A bronze worm-gear sector swings the front tracks of a bomb disposal robot. We need the hub that joins it to its shaft, ten a year.

The shaft is 50.02 mm across where the hub sits, a press fit in a 50 mm bore, and carries a parallel key 14 wide, 9 high and 125 long, which stands 3.5 mm proud. Two fixed bushes on the shaft leave 134 mm between their ends; the hub must not rub on them. Taking the middle of that gap as zero, the sector lies from 14 to 46 mm. It is bored 66 mm, and its round body is 104 mm across, free for drilling.

Torque is 1,100 Nm in steady work and 1,600 Nm at peak, in both directions. The inside of the housing is greased and closed.

Peak torque loads the key with 1,600 / 0.025 = 64 kN. Over the key's 111 mm of straight flank and 3.5 mm of height that is 165 MPa. A 60 mm hub would bear on only 60 mm of the key, at about 305 MPa, which is close to C45's yield while the torque reverses. So the hub fills the gap: 132 mm long, with 1 mm free at each end. Its press fit on the shaft keeps it off the bushes.

It is turned from C45, drilled and tapped, reamed to 10.02 mm for the dowels, which are pressed into the sector, and broached for the key. The sector slides onto a 66 mm spigot, up to a flange 104 mm across and 16 mm thick.

Twelve holes share an 84 mm circle. Eight are M10 threads that clamp the sector. Four take 10 mm dowels, which carry the torque without relying on friction: 1,600 / (4 × 0.042) = 9.5 kN each, or 121 MPa of shear. The long end behind the flange is 72 mm across.

CAD program (FreeCAD, mm):

```python
"""Sector hub. It fills the room between the two bushes. Here z = 0 is the flange's face against the sector, at 14 mm from the middle of the gap."""

import math
import FreeCAD as App
import Part
from FreeCAD import Vector

EDGE = 0.5  # lead-in chamfer
TIGHT = 0.02
PLAY = 0.06  # clearance of the spigot in the sector's bore
TORQUE_DOWEL = 10
KEYS = {16: (5, 5, 3, 2.3), 30: (8, 7, 4, 3.3), 40: (12, 8, 5, 3.3), 50: (14, 9, 5.5, 3.8), 55: (16, 10, 6, 4.3)}  # DIN 6885: width, height, depth in shaft and hub
NOSE_HALF = 95
TILT_D = 50
TILT_BUSH_L = 28
WORM_WHEEL_W = 32
TILT_WORM_Y = 30
SECTOR_CIRCLE = 84
SECTOR_HUB_D = 66
SECTOR_FLANGE_D = 104
SECTOR_HOLES = 12


def polar(radius, angle):
    return radius * math.cos(math.radians(angle)), radius * math.sin(math.radians(angle))


def circle_of(d, count):
    return [polar(d / 2, 360 * k / count) for k in range(count)]


def holes(points, d, depth):
    return [Part.makeCylinder(d / 2, depth, Vector(x, y, -depth)) for x, y in points]


def keyway(d, z0, z1):
    width, _, _, depth = KEYS[d]
    return Part.makeBox(d / 2 + depth, width, z1 - z0, Vector(0, -width / 2, z0))


SECTOR_DOWELS = circle_of(SECTOR_CIRCLE, SECTOR_HOLES)[::3]
SECTOR_SCREWS = [hole for hole in circle_of(SECTOR_CIRCLE, SECTOR_HOLES) if hole not in SECTOR_DOWELS]

start, end = [side * (NOSE_HALF - TILT_BUSH_L - 1) - TILT_WORM_Y + WORM_WHEEL_W / 2 for side in (-1, 1)]
bore = TILT_D / 2
neck = 72 / 2
flange = SECTOR_FLANGE_D / 2
spigot = (SECTOR_HUB_D - PLAY) / 2

# Half the section of the turned piece. Every outer corner is chamfered.
section = [
    (bore + EDGE, start),
    (neck - EDGE, start),
    (neck, start + EDGE),
    (neck, -16),
    (flange - EDGE, -16),
    (flange, -16 + EDGE),
    (flange, -EDGE),
    (flange - EDGE, 0),
    (spigot, 0),
    (spigot, end - EDGE),
    (spigot - EDGE, end),
    (bore + EDGE, end),
    (bore, end - EDGE),
    (bore, start + EDGE),
]
profile = Part.makePolygon([Vector(x, 0, z) for x, z in section + section[:1]])
hub = Part.Face(profile).revolve(Vector(0, 0, 0), Vector(0, 0, 1), 360)

hub = hub.cut(holes(SECTOR_SCREWS, 10, 16) + holes(SECTOR_DOWELS, TORQUE_DOWEL + TIGHT, 16))
hub = hub.cut(keyway(TILT_D, start, end))

result = hub.removeSplitter()
Part.show(result)
```
